This wheel is both a crank arm and the gear that drives a sculpture's left crankshaft. It meshes with a 76-tooth, module 1, 20-degree gear on a parallel shaft 76 mm away and turns against it at the same speed, up to 15 rpm, with 4.5 N m at most. A journal with a 6.03 mm square, 4.8 mm long, is pressed into its centre. A crank pin with a 5.99 mm square, 2.6 mm long, sits 27.5 mm out; seen from the bearing side it lies 6 degrees anticlockwise from the normal to a side of the journal's square, and two sides of its own square are parallel to the line from the wheel's centre to the pin. An M4 countersunk screw holds the pin from the bearing side. The partner has a tooth on that normal, so this wheel needs a gap there. A sensor reads a 4 × 3 mm magnet opposite the pin. Between links and sensor there is 6 mm. Twelve a year.

A 1:1 ratio at 76 mm centres means 76 teeth of module 1. The teeth are hobbed on a laser-cut blank of 42CrMo4, 5 mm thick, which leaves 1 mm to the sensor. At 4.5 N m the tooth force is 4.5 / 0.038 = 118 N, and with a form factor of 0.43 the root sees about 55 MPa. Each flank is thinned so that the wheel brings 0.1 mm of backlash.

The teeth are turned by half a pitch, 2.37 degrees, against the journal's square. Without that, mirrored cranks would meet tooth on tooth.

Both squares are broached, as they set the crank's phase. Six 5 mm spokes and windows lighten the wheel and leave a 3.75 mm rim under the teeth. A boss of 7 mm radius keeps 2.5 mm of metal round the screw's countersink; a second one holds the magnet in a 4.1 mm hole.

The model, in CadQuery:

```python
"""Left crank gear."""

import math
import cadquery as cq

THROW = 27.5
PHASES = (-56, 154, 73)  # crank angles at the front, middle and rear of the sculpture, from outward toward up; this wheel sits in the middle
LEAD = 0.3  # lead-in chamfer
M4 = 4
SINK = 2.24  # head of an ISO 10642 screw, in diameters
WEB_T = 5
WEB_HUB = 8
SPOKES, SPOKE_W, PIN_BOSS = 6, 5, 7
SQUARE = 6  # in a web, for the journal and for the crank pin
WEB_SQUARE = 15  # so far the journal's square lags the crank pin in the front web of the rear crank; this wheel's square lines up with that one
GEAR_SQUARE = (PHASES[2] - WEB_SQUARE - PHASES[1] + 45) % 90 - 45
MODULE = 1
GEAR_TEETH = 76
BACKLASH = 0.1
GEAR_WINDOW = 33
LEFT_GEAR_TURN = 180 / GEAR_TEETH  # half a tooth, so that mirrored cranks mesh
MAGNET_SEAT = 4.1


def sin(degrees):
    return math.sin(math.radians(degrees))


def cos(degrees):
    return math.cos(math.radians(degrees))


def polar(radius, degrees):
    return (radius * cos(degrees), radius * sin(degrees))


def countersink(mouth, at, z, way):
    """A cone of 90 degrees with its mouth at height z, pointing up (way 1) or down (way -1)."""
    return cq.Workplane(obj=cq.Solid.makeCone(mouth / 2, 0, mouth / 2, cq.Vector(*at, z), cq.Vector(0, 0, way)))


def toothed(count):
    """Involute teeth of 20 degrees, the first one on +x."""
    pitch = MODULE * count / 2
    base, root, tip = pitch * cos(20), pitch - 1.25 * MODULE, pitch + MODULE
    roll = lambda r: math.tan(math.acos(base / r)) - math.acos(base / r)
    half = lambda r: math.degrees((math.pi * MODULE / 2 - BACKLASH) / (2 * pitch) + roll(pitch) - roll(r))
    step = 360 / count
    outline = cq.Workplane("XY").moveTo(*polar(root, -half(root)))
    for i in range(count):
        angle = i * step
        outline = (
            outline.threePointArc(polar(pitch, angle - half(pitch)), polar(tip, angle - half(tip)))
            .threePointArc(polar(tip, angle), polar(tip, angle + half(tip)))
            .threePointArc(polar(pitch, angle + half(pitch)), polar(root, angle + half(root)))
            .threePointArc(polar(root, angle + step / 2), polar(root, angle + step - half(root)))
        )
    return outline.close().extrude(WEB_T)


def wheel_windows(radius, bosses):
    """The windows between the spokes; bosses: angles at which the rim swells round a hole."""
    spokes = (
        cq.Workplane("XY")
        .polarArray(radius / 2, bosses[0], 360, SPOKES)
        .box(radius + 2, SPOKE_W, WEB_T, centered=(True, True, False))
    )
    swells = cq.Workplane("XY").pushPoints([polar(THROW, angle) for angle in bosses]).circle(PIN_BOSS).extrude(WEB_T)
    return (
        cq.Workplane("XY")
        .circle(radius)
        .circle(WEB_HUB)
        .extrude(WEB_T)
        .cut(spokes)
        .cut(swells)
        .edges("|Z")
        .fillet(1.2)
    )


LEFT_GEAR_BOSSES = (-GEAR_SQUARE, 180 - GEAR_SQUARE)
pin, magnet = [polar(THROW, angle) for angle in LEFT_GEAR_BOSSES]

journal_square = cq.Workplane("XY").rect(SQUARE, SQUARE).extrude(WEB_T)
pin_square = journal_square.translate((THROW, 0, 0)).rotate((0, 0, 0), (0, 0, 1), LEFT_GEAR_BOSSES[0])
magnet_seat = cq.Workplane("XY").center(*magnet).circle(MAGNET_SEAT / 2).extrude(WEB_T)

wheel = (
    toothed(GEAR_TEETH)
    .rotate((0, 0, 0), (0, 0, 1), LEFT_GEAR_TURN)
    .cut(wheel_windows(GEAR_WINDOW, LEFT_GEAR_BOSSES))
    .cut(journal_square)
    .cut(pin_square)
    .cut(magnet_seat)
    .cut(countersink(SQUARE + 2 * LEAD, (0, 0), WEB_T, -1))
    .cut(countersink(SINK * M4, pin, WEB_T, -1))
    .cut(countersink(MAGNET_SEAT + 2 * LEAD, magnet, WEB_T, -1))
    .cut(countersink(SQUARE + 2 * LEAD, pin, 0, 1))
)

result = wheel
```
